A gearmotor hangs under a plate on a water cannon and needs a watertight case. Datum: the motor's axis, with y = 0 at the plate's underside and z toward the service side.

The motor is 42 mm across and reaches 118 mm down; leads leave its tail. The case goes on from below after the motor is fitted. The plate has three M4 clearance holes at x = -31, z = -22, 0 and 22. Four M4 screw heads, 7 mm across and 4 mm high, stand out under it at x = ±19, z = ±19.

A control box of about 1.5 kg hangs on the case's back, the plane z = -32, by two M5 screws at x = -31, y = -35 and -85. A water pipe passes close by: keep out of x > 27.5 where z < 8 and y > -105. IP67, outdoors. 60 a year.

The pipe, the box's threads and the seal all want different wall thicknesses, which suits a case milled from a solid block of 6061. It also has no seams of its own to leak. The joint with the plate has no gasket: the top's rim, only 3.1 mm wide beside the pipe, is coated with sealant all round before it is screwed up. The block is 72 × 145 × 64 mm.

The room inside is 48 mm wide and 124 mm high, 3 mm clear of the motor on each side, with 18 mm below it for the leads. An opening of 47 × 49 mm in the top lets the case slide up over the motor, and clears the four screw heads under the plate by 1 mm.

The walls at the sides are 12 mm, thick enough for the M4 threads in the top and the M5 threads in the back. On the pipe's side the wall is cut back to 2.6 mm, so the threads for the plate and the control box lie on the other side.

The service side is open for wiring. A ledge round it, 3 mm wide and 2 mm deep, takes a sponge gasket under a lid held by four M4 screws. The case is anodised.

The part in CadQuery (millimetres):

```python
"""Tilt motor case. y up from its top, z from the motor's axis toward the lid."""

from math import ceil
import cadquery as cq

UP = (0, 0, 1)
DOWN = (0, 0, -1)
FORE = (1, 0, 0)
AFT = (-1, 0, 0)
LEFT = (0, 1, 0)
SIDES = (-1, 1)  # toward -x, toward +x
PITCH = {3: 0.5, 4: 0.7, 5: 0.8, 6: 1, 8: 1.25, 10: 1.5, 12: 1.75, 16: 2}
FOAM_FITTED = 2
LEDGE = 3
TILT_Z = 1016
MODULE = 1.5
WHEEL_TEETH = 54
WORM_PD = 19
WORM_X = (MODULE * WHEEL_TEETH + WORM_PD) / 2
MOTOR_END = -54
MOTOR_PLATE_T = 10
TILT_CASE, TILT_CASE_SCREWS = (72, 145, 64), [(31, -22), (31, 22), (31, 0)]
TILT_LID_SCREWS = [(s * 30.5, y) for s in SIDES for y in (-15, -105)]
MOTOR_OPENING, MOTOR_OPENING_DEPTH = (47, 49, 5.5), 24
BOX_AT = (-98, 897)
BOX_SCREWS = [(-17, -30), (-17, 20)]


def drilled(body, plane, points, diameter, depth):
    return body.cut(cq.Workplane(plane).pushPoints(points).circle(diameter / 2).extrude(-depth))


def tapped(body, plane, points, size, reach):
    """Blind threads for screws that reach so far in, each with its tap-drill hole beyond."""
    depth = ceil(2 * (reach + 1.6 * PITCH[size])) / 2
    body = drilled(body, plane, points, size, depth)
    return drilled(body, plane, points, round(size - PITCH[size] + 0.01, 1), depth + ceil(3.2 * PITCH[size]) / 2)


def tilt_case_room(start, end, wider=0):
    return (
        cq.Workplane("XY", origin=(0, -74, start))
        .rect(48 + 2 * wider, 124 + 2 * wider)
        .extrude(end - start)
        .edges("|Z and <Y")
        .fillet(23 + wider)
        .edges("|Z and >Y")
        .fillet(10 + wider)
    )


width, length, height = TILT_CASE
half = height / 2

case = (
    cq.Workplane("XY", origin=(0, -length / 2, 0))
    .box(width, length, height)
    .edges("|Z and <Y")
    .fillet(35)
)

# A pocket with a ledge for its gasket; the lid bears on the rim.
case = case.cut(tilt_case_room(-25, half))
case = case.cut(tilt_case_room(half - FOAM_FITTED, half, LEDGE))

motor_opening = (
    cq.Workplane("XZ")
    .rect(*MOTOR_OPENING[:2])
    .extrude(MOTOR_OPENING_DEPTH)
    .edges("|Y")
    .fillet(MOTOR_OPENING[2])
)
case = case.cut(motor_opening)

# room for the water pipe
pipe_room = (
    cq.Workplane("XY", origin=((26.6 + 50) / 2, (-116 + 20) / 2, -half))
    .rect(50 - 26.6, 20 + 116)
    .extrude(half + 9)
    .edges("|Z")
    .fillet(9.5)
)
case = case.cut(pipe_room)

lid_face = cq.Plane(origin=(0, 0, half), xDir=FORE, normal=UP)
top_face = cq.Plane(origin=(0, 0, 0), xDir=AFT, normal=LEFT)
box_face = cq.Plane(
    origin=(BOX_AT[0] + WORM_X, BOX_AT[1] - (TILT_Z + MOTOR_END - MOTOR_PLATE_T), -half),
    xDir=AFT,
    normal=DOWN,
)
case = tapped(case, lid_face, TILT_LID_SCREWS, 4, 7)
case = tapped(case, top_face, TILT_CASE_SCREWS, 4, 6)
case = tapped(case, box_face, BOX_SCREWS, 5, 7)

result = case
```
